This soft cover protects people from the right flank and half the tail of a driverless cart, and passes their touch to a switch strip that closes at 25 N. With x from the front wall, y from the centre plane and z from the floor, it is carried by a rail with faces at y = 293.5 and x = 883, a 38.5 mm corner radius and z = 40 to 130; M6 screw heads stand 3.3 mm proud of it at (x, z) = (275, 96), (490, 96) and (815, 50). The strip, 20 mm high at z = 78, runs from x = 90 to the tail's middle with its outer face at y = 330 and x = 950, on soft backing; the space ends at y = 375, x = 1,000 and z = 25 and 148, and 60 are needed a year.

A touch anywhere along the strip has to reach it through little material, yet the outside must survive scrapes. Self-skinning polyurethane foam does both, and at 60 a year a simple shut mould is enough.

The faces lie at y = 335 and x = 955, with a 90 mm corner radius, so 5 mm of foam covers the strip. Behind that the bumper is hollow over 50 mm of height, from z = 53 to 103. The strip and its backing fit in there, and the backing can give way after the switch has closed.

Solid foam above and below the hollow is glued to the rail, in bands 27 and 13 mm high. The hollow also clears the two upper screw heads; the low one gets its own pocket, 14 mm across and 5 mm deep. Above z = 118 the outside slopes inward by 26 mm. The top has a 22 mm wide notch near the rear. The end stops 1.5 mm short of the tail's middle.

CAD program (CadQuery, mm):

```python
"""Right bumper."""

from math import sin, tan
import cadquery as cq

SKIN = 2
BODY_L, BODY_HALF, CORNER_R = 880, 290, 35
DOOR_T = 2.5
BUMPER_HALF, BUMPER_REAR, BUMPER_FRONT, BUMPER_R = 335, 955, 36, 90
BUMPER_Z0, BUMPER_SHOULDER, BUMPER_Z1, BUMPER_SLOPE = 35, 118, 143, 26
BUMPER_NOTCH = (834, 856, 131)  # from, to, floor
BUMPER_END, BUMPER_SKIN, HOLLOW_H = 1.5, 5, 50
RAIL_GAP = DOOR_T - SKIN
RAIL_T = 3
RAIL_OUT = RAIL_GAP + RAIL_T
PIN_HOLE = 12.5
STRIP_X0 = 90
STRIP_Z = 78
FLOOR_Z0 = 40
FLOOR_T = 4
FLOOR_Z = FLOOR_Z0 + FLOOR_T
LOW_PIN = (815, FLOOR_Z + PIN_HOLE / 2)  # x and z of the rail's low screw


def block(x0, x1, y0, y1, z0, z1):
    return cq.Workplane("XY", origin=(x0, y0, z0)).box(x1 - x0, y1 - y0, z1 - z0, centered=False)


def outline(points, radii, z):
    """A polygon with a radius at each corner but the first."""
    points = [cq.Vector(*p) for p in points]
    path = cq.Workplane("XY", origin=(0, 0, z)).moveTo(points[0].x, points[0].y)
    for k in range(1, len(points)):
        p, r = points[k], radii[k]
        if not r:
            path = path.lineTo(p.x, p.y)
            continue
        back = (points[k - 1] - p).normalized()
        on = (points[(k + 1) % len(points)] - p).normalized()
        half = back.getAngle(on) / 2
        start, end = p + back * (r / tan(half)), p + on * (r / tan(half))
        middle = p + (back + on).normalized() * (r / sin(half) - r)
        path = path.lineTo(start.x, start.y).threePointArc((middle.x, middle.y), (end.x, end.y))
    return path.close().val()


def bumper_hollow():
    hollow = (
        block(STRIP_X0 - 1, BUMPER_REAR - BUMPER_SKIN, 0, BUMPER_HALF - BUMPER_SKIN,
              STRIP_Z - HOLLOW_H / 2, STRIP_Z + HOLLOW_H / 2)
        .edges(">X and >Y").fillet(BUMPER_R - BUMPER_SKIN)
    )
    # the head of a screw
    head = (
        cq.Workplane("XZ", origin=(0, BODY_HALF, 0))
        .moveTo(*LOW_PIN).circle(14 / 2).extrude(-(RAIL_OUT + 5))
    )
    return hollow.union(head)


def bumper_foam():
    def plan(z, inset):
        half, rear, front = BUMPER_HALF - inset, BUMPER_REAR - inset, BUMPER_FRONT + min(inset, 3)
        points = [(front, 250), (front, 296 - inset / 8), (72 + inset / 4, half), (rear, half), (rear, BUMPER_END), (800, BUMPER_END)]
        return outline(points, [0, 20 - inset / 3, 40 - inset / 2, BUMPER_R - inset, 0, 0], z)

    foam = cq.Solid.makeLoft(
        [plan(BUMPER_Z0, 3), plan(BUMPER_Z0 + 3, 0), plan(BUMPER_SHOULDER, 0), plan(BUMPER_SHOULDER + 7, 2.5),
         plan(BUMPER_Z1 - 3, BUMPER_SLOPE - 8), plan(BUMPER_Z1, BUMPER_SLOPE)],
        True,
    )
    # The rail's outer face
    inside = (
        block(0, BODY_L + RAIL_T, 0, BODY_HALF + RAIL_OUT, 0, 200)
        .edges(">X and >Y").fillet(CORNER_R + RAIL_OUT)
    )
    notch = block(*BUMPER_NOTCH[:2], 0, BUMPER_HALF, BUMPER_NOTCH[2], BUMPER_Z1)
    return cq.Workplane(obj=foam).cut(inside).cut(notch).cut(bumper_hollow())


result = bumper_foam()
```
